This part holds a hand plane's blade at 45° and carries its adjusters. "Up the bed" is measured from the cutting edge; "back" and "high" from that edge and the sole. All in mm.
- Blade 44.5 wide, 2 thick; beneath it a screw head 16 × 3.5 at 66.5 up the bed, sliding 4.4.
- Clamp: M6 screw at 50 pulls 1.8 kN; pressure 1.0 kN at 12, 0.8 kN at 100.
- Body: seats 3.5 high (to 30 back) and 15 high (39 to 45 back); central rib 6 wide, 17 high, ending 31 back; two M5 × 16 screws with 10 mm washers, 35 back, ±11.5. Slides 2 forward between walls 47 apart.
- Setting clip: M4 screw, 51 back, 20 high, leaning 10°.
- Wheel: level M6 stud, 31.5 high, face 57.5 back; 16 mm collar.
- Yoke: 6 wide, 3 × 24 spring pin at 84, 7.5 under the bed.
- Levelling lever: 11 × 2, 3 mm rivet at 106, swinging 11° each way, below the bed. Its disc, 10.85 across at 96.5, stands 1.7 above the bed in the blade's slot; the disc's riveted end, 4.6 × 1, stands out beneath the lever.
- 10,000 yearly; moulds without cores.

So many faces at odd angles suit a casting: cast iron, sand cast bed down in one pull, then milled, drilled and tapped.

The bed is 43.5 mm wide, narrows to 31 mm near the top and runs from 8 to 113 mm up, so both clamp pressures land on it. Its plate is 3.5 mm thick. A spine about 28 mm wide behind it carries stud, yoke pin and clip, and two ribs beside the yoke take the clamp load past the pockets.

The feet match the two seats. The upper one is 6 mm thick under the washers, with slots 5.5 × 7 mm that let the M5 screws pass 2 mm of travel. A 6.2 mm groove follows the guide rib.

In the bed, a pocket 22 mm long and 4 mm deep clears the sliding screw head. A channel 14 mm wide and 3.5 mm deep sinks the lever, and its sides stop the swing. The yoke passes through a 6.4 mm slot. A 17 mm spot face gives the stud and the wheel's collar a square seat.

The part in FreeCAD (millimetres):

```python
"""Frog. The origin is the cutting edge and y points back; h is measured from the blade's upper face, 2 above the bed."""

from math import cos, radians, sin, tan
import FreeCAD as App
import Part
from FreeCAD import Vector

BED_ANGLE = 45
ON_BED = App.Placement(Vector(0, 0, 0), App.Rotation(Vector(1, 0, 0), BED_ANGLE))
STOCK, DRAFT = 1.5, 1.5  # on machined faces and on walls of the castings
PITCH = {4: 0.7, 5: 0.8, 6: 1, 8: 1.25}
HALF = 27
FILLET = 2
LOW_SEAT = 3.5
HIGH_SEAT = 15
SEAT_BACK = 45
FROG_HALF, FROG_BACK, FROG_PLATE, FROG_SHOULDER = 21.75, 48.5, -5.5, 82
FROG_TOE, FROG_STEP, FROG_TOP, HEAD_HALF, HEAD_BACK, SPINE_HALF, FROG_TRAVEL = 7, 26.5, 113, 15.5, -9.5, 14, 2
FROG_NOSE, FROG_HEEL, FROG_THROAT, FROG_CORNER, SPINE_FRONT = 6, 20, 20, 5, 40
STUD_BOSS_LOW, STUD_BOSS_HIGH, STUD_FACE, SPINE_WAIST, SPINE_BACK = 26.5, 38, 17, 69, -11.5
RIB_IN, RIB_FOOT, RIB_BACK = 10, 63, -15  # a rib on each side of the yoke carries the clamp's load past the pockets
GROOVE_W, GROOVE_TOP, GROOVE_END = 6.2, 17.5, 37
FIX_X = 11.5
FIX_Y = 35
FIX_D = 5
FIX_SLOT = 5.5
FIX_FLOOR = 21
FIX_POCKET = 12
FIX_BACK = 43
FEED_LEAN = 10
FEED_Z = 8.5
FEED_GAP = 6.5
CLIP_T = 2
CLIP_RISE = 10.5
CLIP_SCREW_D = 4
CLIP_SCREW_L = 8
POCKET_S, POCKET_W, POCKET_L, POCKET_FLOOR = 67, 19, 22, -6  # for the chipbreaker screw's head
CHANNEL_W, CHANNEL_FLOOR, RELIEF_S, RELIEF_W, RELIEF_L, RELIEF_R, RELIEF_FLOOR = 14, -5.5, 95.5, 17, 13, 4.5, -7  # for the lateral lever
YOKE_SLOT_W, YOKE_SLOT = 6.4, (73, 101)
IRON_T = 2
CAP_FACE = 14
CAP_SCREW_S = 50
CAP_SCREW_D = 6
CAP_SCREW_L = 23
WHEEL_Z = 31.5
STUD_Y = 57.5
SPIGOT_D = 6
SPIGOT_L = 7.5
PIVOT_S = 84
PIVOT_H = -9.5
LUG_R = 4.5
PIN_D = 3
LEVER_S = 106
DISC_S = 96.5
RIVET_D = 3


def on_bed(s, h):
    """y and z of a point of the bed."""
    a = radians(BED_ANGLE)
    return s * cos(a) - h * sin(a), s * sin(a) + h * cos(a)


def shift(x, y, z):
    return App.Placement(Vector(x, y, z), App.Rotation())


def bed(s, h):
    return ON_BED * shift(0, s, h)


def placed(shape, place):
    shape.Placement = place * shape.Placement
    return shape


PIVOT = on_bed(PIVOT_S, PIVOT_H)
FEED = App.Placement(
    Vector(0, SEAT_BACK + (HIGH_SEAT - FEED_Z) * tan(radians(FEED_LEAN)), FEED_Z),
    App.Rotation(Vector(1, 0, 0), FEED_LEAN - 90),
)
CLIP = FEED * shift(0, 0, FEED_GAP)
CLIP_HOLE = CLIP * shift(0, -CLIP_RISE, 0)
STUD = App.Placement(Vector(0, STUD_Y, WHEEL_Z), App.Rotation(Vector(1, 0, 0), -90))
FIXINGS = [(-FIX_X, FIX_Y), (FIX_X, FIX_Y)]
CAP_SCREW_IN = CAP_SCREW_L - CAP_FACE - IRON_T


def outline(corners, z=0):
    """A closed wire from corners (u, v) or (u, v, radius)."""
    points = [Vector(c[0], c[1], z) for c in corners]
    bends = []
    for i, c in enumerate(corners):
        p = points[i]
        if len(c) > 2:
            r = c[2]
            back = (points[i - 1] - p).normalize()
            ahead = (points[(i + 1) % len(points)] - p).normalize()
            half = back.getAngle(ahead) / 2
            inward = (back + ahead).normalize()
            bends.append([p + back * (r / tan(half)), p + inward * (r / sin(half) - r), p + ahead * (r / tan(half))])
        else:
            bends.append([p])
    edges = []
    for before, bend in zip(bends[-1:] + bends[:-1], bends):
        edges.append(Part.LineSegment(before[-1], bend[0]).toShape())
        if len(bend) > 1:
            edges.append(Part.Arc(*bend).toShape())
    return Part.Wire(edges)


def both_sides(half):
    return half + [(-x, *rest) for x, *rest in reversed(half)]


def inset(corners, d):
    """Corners of an anticlockwise outline, moved in by d."""
    moved = []
    for last, corner, following in zip(corners[-1:] + corners[:-1], corners, corners[1:] + corners[:1]):
        x, y, *radius = corner
        n1 = Vector(last[1] - y, x - last[0], 0).normalize()
        n2 = Vector(y - following[1], following[0] - x, 0).normalize()
        move = (n1 + n2) * (d / (1 + n1.dot(n2)))
        grow = -d if n1.cross(n2).z > 0 else d
        moved.append((x + move.x, y + move.y, *[r + grow for r in radius]))
    return moved


def drafted(corners, depth):
    """A block down from z = 0 that narrows by the draft."""
    low = inset(corners, depth * tan(radians(DRAFT)))
    return Part.makeLoft([outline(corners), outline(low, -depth)], True, True)


def across(corners):
    """A block over the full width, from corners (y, z)."""
    block = Part.Face(outline(corners)).extrude(Vector(0, 0, 2 * HALF))
    return placed(block, App.Placement(Vector(-HALF, 0, 0), App.Rotation(Vector(1, 1, 1), 120)))


def block(width, length, height):
    """A box up from z = 0, centred in x and y."""
    return Part.makeBox(width, length, height, Vector(-width / 2, -length / 2, 0))


def slot(length, width, height):
    """A slot along y, up from z = 0."""
    r, end = width / 2, (length - width) / 2
    wire = Part.Wire([
        Part.LineSegment(Vector(r, -end, 0), Vector(r, end, 0)).toShape(),
        Part.Arc(Vector(r, end, 0), Vector(0, end + r, 0), Vector(-r, end, 0)).toShape(),
        Part.LineSegment(Vector(-r, end, 0), Vector(-r, -end, 0)).toShape(),
        Part.Arc(Vector(-r, -end, 0), Vector(0, -end - r, 0), Vector(r, -end, 0)).toShape(),
    ])
    return Part.Face(wire).extrude(Vector(0, 0, height))


def tap_depths(d, screw_in):
    """Depths of thread and of drilling for a screw that goes so far in."""
    return screw_in + 1.5 * PITCH[d], screw_in + 3 * PITCH[d] + 0.1


def tapped(d, screw_in):
    """A blind tapped hole, down from z = 0."""
    thread, drill = tap_depths(d, screw_in)
    core = (d - PITCH[d]) / 2
    profile = [(0, 2), (d / 2, 2), (d / 2, -thread), (core, -thread), (core, -drill), (0, -drill - 0.6 * core)]
    wire = Part.makePolygon([Vector(x, 0, z) for x, z in profile + profile[:1]])
    return Part.Face(wire).revolve(Vector(0, 0, 0), Vector(0, 0, 1), 360)


def frog_casting():
    face, under = -IRON_T + STOCK, on_bed(0, FROG_PLATE)
    foot, sole = LOW_SEAT - STOCK, HIGH_SEAT - STOCK
    clip_y = lambda z: CLIP.Base.y - (z - CLIP.Base.z) * tan(radians(FEED_LEAN))
    wedge = [on_bed(0, face), (under[0], foot), (FROG_HEEL, foot), (FROG_STEP + STOCK, sole, FILLET), (FROG_BACK, sole), (FROG_BACK, FROG_BACK - under[0] + under[1], FROG_THROAT),
             on_bed(FROG_SHOULDER + 4, FROG_PLATE), on_bed(FROG_SHOULDER + 10, HEAD_BACK), on_bed(FROG_TOP + 2, HEAD_BACK), on_bed(FROG_TOP + 2, face)]
    between_ribs = Part.makeBox(2 * RIB_IN, FROG_TOP, 10, Vector(-RIB_IN, 0, SPINE_BACK - 10))
    long_edges = [e for e in between_ribs.Edges if abs(e.tangentAt(e.FirstParameter).y) > 0.9]
    between_ribs = placed(between_ribs.makeFillet(FILLET, long_edges), ON_BED)
    ribs = across(
        [on_bed(RIB_FOOT, FROG_PLATE), on_bed(RIB_FOOT, RIB_BACK), (*on_bed(PIVOT_S + LUG_R, RIB_BACK), FROG_THROAT), on_bed(LEVER_S, HEAD_BACK + 1), on_bed(LEVER_S, FROG_PLATE)]
    ).cut(between_ribs)
    spine = across(  # carries clip, stud and yoke
        [(SPINE_FRONT, sole), (clip_y(sole), sole), (clip_y(STUD_BOSS_LOW - 0.5), STUD_BOSS_LOW - 0.5, 1), (STUD_Y + STOCK, STUD_BOSS_LOW), (STUD_Y + STOCK, STUD_BOSS_HIGH),
         (*on_bed(SPINE_WAIST, SPINE_BACK), FILLET), on_bed(PIVOT_S, SPINE_BACK), on_bed(PIVOT_S, face - 1), on_bed(CAP_SCREW_S, face - 1)]
    )
    lug = Part.makeCylinder(LUG_R, 2 * HALF, Vector(-HALF, *PIVOT), Vector(1, 0, 0))
    spine_plan = both_sides([(SPINE_HALF + 0.25, -FROG_TOP), (SPINE_HALF + 0.25, FROG_TOP)])
    spine = spine.fuse(lug).fuse(ribs).common(placed(drafted(spine_plan, 30), bed(0, face)))
    plan = both_sides([(FROG_HALF, FROG_NOSE), (FROG_HALF, FROG_SHOULDER, FROG_CORNER), (HEAD_HALF, FROG_SHOULDER + 11, FROG_CORNER), (HEAD_HALF, FROG_TOP, FROG_CORNER)])
    return across(wedge).common(placed(drafted(plan, 30), bed(0, face))).fuse(spine).removeSplitter()


part = frog_casting().cut(placed(block(4 * HALF, 3 * FROG_TOP, 2 * STOCK), bed(0, -IRON_T)))

# toe and feet
part = part.cut(
    across([(0, 0), (60, 0), (60, HIGH_SEAT), (FROG_STEP, HIGH_SEAT, FILLET), (FROG_STEP, LOW_SEAT), (FROG_TOE, LOW_SEAT), (FROG_TOE, 10), (0, 10)])
)

# spot face for the stud and the wheel's collar
part = part.cut(placed(Part.makeCylinder(STUD_FACE / 2, 2 * STOCK), STUD))

# groove for the guide
part = part.cut(slot(2 * GROOVE_END, GROOVE_W, GROOVE_TOP))

# pockets and slots for the frog screws
for x, y in FIXINGS:
    part = part.cut(placed(slot(2 * FIX_BACK, FIX_POCKET, 25), shift(x, 0, FIX_FLOOR)))
for x, y in FIXINGS:
    part = part.cut(
        placed(slot(FIX_D + FROG_TRAVEL, FIX_SLOT, FIX_FLOOR - HIGH_SEAT), shift(x, y + FROG_TRAVEL / 2, HIGH_SEAT))
    )

# pockets in the bed
part = part.cut(placed(slot(POCKET_L, POCKET_W, 5), bed(POCKET_S, POCKET_FLOOR)))
relief = outline(both_sides([(RELIEF_W / 2, -RELIEF_L / 2, RELIEF_R), (RELIEF_W / 2, RELIEF_L / 2, RELIEF_R)]))
part = part.cut(placed(Part.Face(relief).extrude(Vector(0, 0, 5)), bed(RELIEF_S, RELIEF_FLOOR)))
part = part.cut(placed(block(CHANNEL_W, 20, 5), bed(DISC_S + 10, CHANNEL_FLOOR)))

through = PIVOT_H - LUG_R - 0.5
part = part.cut(placed(slot(YOKE_SLOT[1] - YOKE_SLOT[0], YOKE_SLOT_W, -through), bed(sum(YOKE_SLOT) / 2, through)))
part = part.cut(placed(Part.makeCylinder(RIVET_D / 2 + 0.05, -through), bed(LEVER_S, through)))
part = part.cut(Part.makeCylinder(PIN_D / 2, 2 * (SPINE_HALF + 1), Vector(-SPINE_HALF - 1, *PIVOT), Vector(1, 0, 0)))

for place, d, screw_in in (
    (bed(CAP_SCREW_S, -IRON_T), CAP_SCREW_D, CAP_SCREW_IN),
    (STUD, SPIGOT_D, SPIGOT_L),
    (CLIP_HOLE, CLIP_SCREW_D, CLIP_SCREW_L - CLIP_T),
):
    part = part.cut(placed(tapped(d, screw_in), place))

result = part.removeSplitter()
Part.show(result)
```
